An armoured fibre trunk must be anchored just inside a rack enclosure, so that a pull of 50 N does not reach the fibres. Datum: the M4 stud nearest the trunk, at the floor's upper face. Sizes in mm.

- A second M4 stud stands 16 further inward. The armour's earth lug is clamped on it above this part, and the stud carries the current to the case.
- The cover's underside is 38 above the floor. An M4 thumb screw comes down through it, 3 inward of the datum.
- The trunk, up to 14 thick, runs front to rear, its axis 18 outward and 22.5 up. It is held with cable ties up to 7 wide.
- Free length along the trunk: 30.
- Indoors, no corrosion at the earth contact.
- Two per enclosure, 8,000 a year.

Held only at the floor, a bracket would let the trunk lever on its foot. This one is a post between floor and cover: a C of 2 mm DC01, 20 mm wide and 38 mm high, fixed at both ends. Between them, 50 N at 22.5 mm height bends the web with about 460 N·mm, edge on, or 4 MPa at a tie slot.

The web stands 12 mm outward of the datum stud, and a 14 mm trunk bends 1 mm past it. Two 8 × 3 mm slots, 14 mm apart and centred on the trunk's height, take the ties.

The foot is 36 mm long and covers both studs. The top is only 24 mm long and ends 4 mm short of the earth stud's axis. The stud can be seen from above, but a 7 mm socket, about 10 mm across, fouls the top by about 1 mm: the stud's nuts go on from the side and are turned with an open spanner. The top carries a clinch nut for the thumb screw. Zinc plating replaces paint because the foot is clamped in the earth joint. Blanking and two folds in a progressive die suit 8,000 a year.

The part in CadQuery (millimetres):

```python
"""Strain relief. The trunk is tied to its web. The foot stands on two studs, and the cover is screwed to its top.

The origin is on the floor's upper face, at the web's outer face and mid-width; x points outward. The datum stud is at x = -12.
"""

import cadquery as cq

SHEET = 1
PLATE = 2
BEND_R = 1
CLINCH = {3: (4.2, 6.3, 1.5), 4: (5.4, 7.9, 2)}         # self-clinching nuts: hole, body and height, by thread
STUD_HOLE = 4.5
HEIGHT = 43.6
EAR_R = 2
RECESS_X = 144
RECESS_H = 3.6
BRACKET_X, BRACKET_W, BRACKET_FOOT, BRACKET_TOP = 159, 20, 36, 24
BRACKET_H = HEIGHT - RECESS_H - 2 * SHEET               # a post between floor and cover
BRACKET_STUDS, TIE_SLOT, TIE_SLOTS_Z = (12, 28), (8, 3), (15.5, 29.5)

# folded sheet: foot, web and top
bracket = (
    cq.Workplane("XZ", origin=(0, BRACKET_W / 2, 0))
    .polyline([
        (-BRACKET_FOOT, 0),
        (0, 0),
        (0, BRACKET_H),
        (-BRACKET_TOP, BRACKET_H),
        (-BRACKET_TOP, BRACKET_H - PLATE),
        (-PLATE, BRACKET_H - PLATE),
        (-PLATE, PLATE),
        (-BRACKET_FOOT, PLATE),
    ])
    .close()
    .extrude(BRACKET_W)
)
bracket = bracket.edges("|Y").edges(">X").fillet(BEND_R + PLATE)
bracket = (
    bracket.edges("|Y")
    .filter(lambda e: abs(e.Center().x + PLATE) < 0.01)
    .fillet(BEND_R)
)

# round the free corners of the foot and the top
bracket = (
    bracket.edges("|Z")
    .filter(lambda e: e.Center().x < -BRACKET_TOP / 2)
    .fillet(EAR_R)
)

stud_holes = (
    cq.Workplane("XY")
    .pushPoints([(-x, 0) for x in BRACKET_STUDS])
    .circle(STUD_HOLE / 2)
    .extrude(PLATE)
)
clinch_hole = (
    cq.Workplane("XY", origin=(RECESS_X - BRACKET_X, 0, BRACKET_H))
    .circle(CLINCH[4][0] / 2)
    .extrude(-PLATE)
)
tie_slots = (
    cq.Workplane("YZ")
    .pushPoints([(0, z) for z in TIE_SLOTS_Z])
    .slot2D(*TIE_SLOT)
    .extrude(-PLATE)
)

result = bracket.cut(stud_holes).cut(clinch_hole).cut(tie_slots)
```
